A small planetary gearbox in a robot's forearm drives the tool flange by belt. The pulley on the gearbox is to be designed; 1,000 a year.

Measured from the gearbox's front face:
- shaft Ø12, shoulder at 5 mm, end at 25 mm;
- key 4 mm wide, 1.5 mm proud, from 7 to 23 mm, round ends;
- belt's middle at 19.6 mm.

Also:
- Belt HTD 5M, high-torque kind, 9 mm wide, 1.6 mm thick over its teeth; 20 teeth for the ratio.
- An M3 screw in the shaft's end presses a loose guide disc, Ø36 x 1.5, on the pulley.
- 3.6 N m at the peak in both directions, about 830 rpm, 140 N of tension in each run.
- A cover lies close outside; the pulley may not pass 26 mm.

Twenty teeth make a pulley of only 30.7 mm, so the first question is whether the key still leaves enough metal. The keyway's corners lie 8.1 mm from the axis and the tooth gaps go down to 13.1 mm, which leaves 5 mm.

At the peak the key carries 3.6 N m / 6 mm = 600 N on 12 x 1.5 mm, or 33 MPa. 6061-T6 bears that easily. It is turned from bar, the keyway is broached, and anodising hardens the teeth.

The toothed part is 11.2 mm wide, 2.2 more than the belt. One flange, Ø36 x 1.5, is turned on the gearbox side and stands 1 mm above the belt's back. The outer end is left open for the cutter that mills the grooves; the loose disc guides the belt there. A Ø22 hub runs back to the shoulder. The pulley ends at 25.2 mm, 0.2 beyond the shaft, so the end screw clamps it.

The part in build123d (millimetres):

```python
"""J6 drive pulley."""

import math
from collections import namedtuple
from build123d import *

KEYS = {8: (3, 1.2, 1.4), 10: (3, 1.2, 1.4), 12: (4, 1.5, 1.8), 14: (5, 2, 2.3), 19: (6, 2.5, 2.8), 22: (6, 2.5, 2.8)}  # DIN 6885: width, above the shaft, keyway
UP = Vector(0, 0, 1)


def spot(place, *point):
    return (place * Pos(*point)).position


def polar(radius, angle):
    return radius * math.cos(math.radians(angle)), radius * math.sin(math.radians(angle))


def outline(circles, plane=Plane.XY, inset=0):
    """The face inside a band that runs anticlockwise round these circles."""
    circles = [(u, v, r - inset) for u, v, r in circles]
    normals = [math.atan2(b[1] - a[1], b[0] - a[0]) - math.acos((a[2] - b[2]) / math.dist(a[:2], b[:2])) for a, b in zip(circles, circles[1:] + circles[:1])]
    rim = lambda c, angle: plane.from_local_coords((c[0] + c[2] * math.cos(angle), c[1] + c[2] * math.sin(angle)))
    edges = []
    for k, circle in enumerate(circles):
        enter, leave = normals[k - 1], normals[k]
        if abs(circle[2]) > 1e-6:
            turn = (leave - enter) % math.tau if circle[2] > 0 else -((enter - leave) % math.tau)
            edges.append(Edge.make_three_point_arc(rim(circle, enter), rim(circle, enter + turn / 2), rim(circle, leave)))
        edges.append(Edge.make_line(rim(circle, leave), rim(circles[(k + 1) % len(circles)], leave)))
    return Face(Wire(edges))


def disc(d, plane=Plane.XY, at=(0, 0)):
    return Face(Wire.make_circle(d / 2, plane.shift_origin(plane.from_local_coords(at))))


def chamfered(profile):
    """The corners of a turned section: (diameter, z) is sharp, (diameter, z, c) has a chamfer."""
    out = []
    for k, (d, z, *c) in enumerate(profile):
        for other in (profile[k - 1], profile[(k + 1) % len(profile)]) if c else ():
            share = c[0] / math.hypot((other[0] - d) / 2, other[1] - z)
            out.append((d + (other[0] - d) * share, z + (other[1] - z) * share))
        out += [] if c else [(d, z)]
    return out


def half_section(profile):
    return Face(Wire.make_polygon([(d / 2, 0, z) for d, z in chamfered(profile)]))


def block(x0, x1, y0, y1, z0, z1):
    return Solid.make_box(x1 - x0, y1 - y0, z1 - z0, Plane((x0, y0, z0)))


def machine(*features):
    for feature in features:
        add(feature.solids(), mode=Mode.SUBTRACT)


def keyway(shaft, z0, z1):
    width, _, deep = KEYS[shaft]
    return block(0, shaft / 2 + deep, -width / 2, width / 2, z0, z1)


Motor = namedtuple("Motor", "square body cap cap_long pilot pilot_high circle screw ear shaft shaft_long collar end_screw")
MOTOR_40 = Motor(40, 82, 38, 23, 30, 2.5, 46, 3, 6, 8, 25, 5, 3)  # 100 W, 0.32 N m
GEARHEAD_SHAFT = 12
BELT_PITCH = 5
GROOVE_DEEP, GROOVE_R, GROOVE_FLANK, GROOVE_TIP = 2.2, 1.6, 7, 0.48  # ISO 13050 H5M: depth, floor radius, flank angle, tip radius


def pulley_d(teeth):
    return teeth * BELT_PITCH / math.pi - 1.14


def groove_circles(teeth):
    """The groove on +x: the circles of one tip, of the floor and of the other tip."""
    rim = pulley_d(teeth) / 2 - 0.01
    floor = rim - GROOVE_DEEP + GROOVE_R
    beside = floor * math.sin(math.radians(GROOVE_FLANK)) - GROOVE_R - GROOVE_TIP
    u, v = polar(rim - GROOVE_TIP, GROOVE_FLANK - math.degrees(math.asin(beside / (rim - GROOVE_TIP))))
    return [(u, -v, GROOVE_TIP), (floor, 0, -GROOVE_R), (u, v, GROOVE_TIP)]


WRIST_TEETH = (20, 40)
PULLEY_FACE = (14, 25.2)  # from the gearbox's front face
SMALL_PULLEY_SECTION = [(8, MOTOR_40.collar, 0.3), (18, MOTOR_40.collar, 0.5), (18, 12.5), (36, 12.5, 0.3), (36, PULLEY_FACE[0]), (pulley_d(WRIST_TEETH[0]), PULLEY_FACE[0]), (pulley_d(WRIST_TEETH[0]), PULLEY_FACE[1], 0.3), (8, PULLEY_FACE[1], 0.3)]
J6_DRIVE_SECTION = [({MOTOR_40.shaft: GEARHEAD_SHAFT, 18: 22}.get(d, d), *rest) for d, *rest in SMALL_PULLEY_SECTION]


def pulley(section, teeth, face, shaft=0, *features):
    with BuildPart() as wheel:
        revolve(half_section(section), Axis.Z)
        rim = [(*tuple(spot(Rot(0, 0, 360 * k / teeth), u, v, 0))[:2], r) for k in range(teeth) for u, v, r in groove_circles(teeth)]
        plane = Plane.XY.offset(face[0])
        extrude(Face(disc(pulley_d(teeth) + 4, plane).outer_wire(), [outline(rim, plane).outer_wire()]), face[1] - face[0] + 1, dir=UP, mode=Mode.SUBTRACT)
        if shaft:
            add(keyway(shaft, 0, face[1] + 1), mode=Mode.SUBTRACT)
        machine(*features)
    return wheel.part


result = pulley(J6_DRIVE_SECTION, WRIST_TEETH[0], PULLEY_FACE, GEARHEAD_SHAFT)
```
